- Collects leaks in a liquid chromatography detector, wets a sensor and drains the rest.
- Datum (mm): x from the middle, y from the front, z from the bench.
- Base: floor z 3.5, front wall y 10.5, sides x ±160, recess wall radius 70 to 72.5 about (0, −24). Steel wall behind: y 75 right of x −65, y 64 left of x −76, and a straight slant between.
- Rib tops at x −110, −30, 20, 130: z 12.1, 9.3, 7.6, 7.3.
- A clip at x 63 to 71 reaches back to y 17.8 and holds down at z 17.1.
- A button, top z 12.5, moves underneath at x −148.5 to −128.5.
- Sensor tip: (79, 45, 6). 2 mL must wet it.
- Liquid drops in at (−28, 64) and (97, 54).
- A 6.5 mm bore hose is pushed on from the front at x 37, z 9.5, in front of a 9.2 mm slot in the recess wall.
- Water, methanol, ethanol, acetonitrile.
- 1,500 a year.

Polypropylene withstands all four liquids, and injection moulding makes trough, well and spout in one piece, with 1.5 mm walls round the trough.

The floor falls 2° from both ends towards the sensor. At the left end it is at z 15.1, high enough for the button to pass below; at x 79 it is at z 7. There a 12 × 12 mm well goes down to z 5, so 12 × 12 × 1 = 0.14 mL reaches the sensor's tip.

That counts the well alone. From x −28 the liquid first crosses 100 mm of floor, and water beads on polypropylene: 2 mL lies about 4 mm thick and 25 mm across. The slope pulls it with 0.002 × 9.8 × 0.035 = 0.7 mN, and its edge can cling with about 0.072 × 0.025 × 0.35 = 0.6 mN. Nor does the floor fall from back to front: this liquid drops at y 64, and the well ends at y 51. Whether 2 mL of water wets the tip is therefore open; it is to be tried in a full-size trough welded from polypropylene sheet, with its walls, well and sensor, before the mould is made.

At the spout the floor is at z 8.5. Overflow therefore starts more than 2 mm above the tip and well below the rim at z 17. A trickle along the front wall could still find the spout before the well; that is to be tested. The barb, 7.7 mm across, stretches the hose by 18%.

Behind the recess the pan is only 26 mm deep from front to back, so a dam raises the rim 6 mm against splashes. The front edge is notched back to y 17, where the clip grips it.

The model, in build123d:

```python
"""Leak pan."""

from build123d import *

WIDTH = 345
DEPTH = 435
HALF = WIDTH / 2
WALL, DRAFT = 2.5, 1
FOOT_H = 1
BASE_FLOOR = FOOT_H + WALL
ARCH_R, ARCH_Y = 70, -24
PAN_X, PAN_Y, PAN_Z, PAN_WALL, DAM_Z = 153, 11, 17, 1.5, 23
PAN_LOW = 7
PAN_FALL = 0.035
WELL = 15
WELL_Y = 45
CLIP_X, CLIP_Y, CLIP_W = 67, 17, 8  # holds the pan down beside the spout
SPOUT_X, SPOUT_Y, SPOUT_Z, SPOUT_L, SPOUT_D = 37, 23, 9.5, 21, 7.7
HOOD_X = 79
HOSE_BORE = 6.5
CASE_Y = (75, 427)
STEP_X = (-76, -65)
STEP_Y = 64


def about(middle, size):
    return middle - size / 2, middle + size / 2


CUT = Mode.SUBTRACT


def level(z):
    return Plane.XY.offset(z)


def front(y):
    """Sketch plane in x and z; depths count toward the viewer."""
    return Plane.XZ.offset(-y)


def outline(points, r=0):
    with BuildSketch() as sketch:
        Polygon(*points, align=None)
        if r:
            fillet(sketch.vertices(), r)
    return sketch.sketch


def rect(u, v, r=0):
    (u0, u1), (v0, v1) = sorted(u), sorted(v)
    return outline([(u0, v0), (u1, v0), (u1, v1), (u0, v1)], r)


def discs(d, *points):
    with BuildSketch() as sketch:
        with Locations(*(points or [(0, 0)])):
            Circle(d / 2)
    return sketch.sketch


def prism(sketch, plane, depth, draft=0):
    """A sketch extruded from a plane, narrowing by the draft."""
    with BuildPart() as solid:
        extrude(sketch, abs(depth), dir=(0, 0, 1), taper=draft)
        if depth < 0:
            mirror(about=Plane.XY, mode=Mode.REPLACE)
    return plane.location * solid.part


def turned(*profile):
    """A profile of (diameter, z) revolved about z."""
    with BuildPart() as solid:
        with BuildSketch(Plane.XZ):
            Polygon(*[(d / 2, z) for d, z in profile], align=None)
        revolve()
    return solid.part


def pan_plan(inset):
    left, rear = STEP_Y - 0.3 - inset, CASE_Y[0] - 0.3 - inset
    with BuildSketch() as plan:
        add(outline([(-HALF, PAN_Y + inset), (HALF, PAN_Y + inset), (HALF, rear), (STEP_X[1] + 1 + inset / 2, rear), (STEP_X[0] + 1 + inset / 2, left), (-HALF, left)]))
        add(rect((inset - PAN_X, PAN_X - inset), (0, DEPTH)), mode=Mode.INTERSECT)
        add(discs(2 * (ARCH_R + WALL + 0.4 + inset), (0, ARCH_Y)), mode=CUT)
        add(rect((0, CLIP_X + CLIP_W + inset), (0, CLIP_Y + inset)), mode=CUT)
        fillet(plan.vertices(), 2)
    return plan.sketch


def pan_floor(x):
    return PAN_LOW + PAN_FALL * abs(x - HOOD_X)


def pan_form(inset):
    """The pan's outside, or with its wall as the inset, its hollow."""
    floor = [(x, pan_floor(x) - PAN_WALL + inset) for x in (-HALF, HOOD_X, HALF)]
    well = rect(about(HOOD_X, WELL - 2 * inset), about(WELL_Y, WELL - 2 * inset), 4 - inset)
    with BuildPart() as form:
        add(prism(pan_plan(inset), level(PAN_Z), BASE_FLOOR - PAN_Z, DRAFT))
        add(prism(outline([*floor, (HALF, 0), (-HALF, 0)]), front(DEPTH), DEPTH), mode=CUT)
        add(prism(well, level(SPOUT_Z), BASE_FLOOR + inset - SPOUT_Z, DRAFT))
    return form.part


def spout_bore():
    return prism(discs(4.4, (SPOUT_X, SPOUT_Z)), front(SPOUT_Y), PAN_WALL - SPOUT_L, 0.6)


with BuildPart() as pan:
    add(pan_form(0))
    dam = (discs(2 * (ARCH_R + WALL + 1.8), (0, ARCH_Y)) - discs(2 * (ARCH_R + WALL + 0.5), (0, ARCH_Y))) & rect((-55, 55), (0, DEPTH))
    add(prism(dam, level(PAN_Z), DAM_Z - PAN_Z, DRAFT))
    with Locations(Pos(SPOUT_X, SPOUT_Y, SPOUT_Z) * Rot(-90, 0, 0)):  # for 6.5 mm drain hose; its barb, 1.18 x the bore
        add(turned((0, 0), (HOSE_BORE - 0.3, 0), (SPOUT_D, 3.5), (SPOUT_D - 0.4, 4), (SPOUT_D, SPOUT_L), (0, SPOUT_L)))
    add(pan_form(PAN_WALL), mode=CUT)
    add(spout_bore(), mode=CUT)

result = pan.part
```
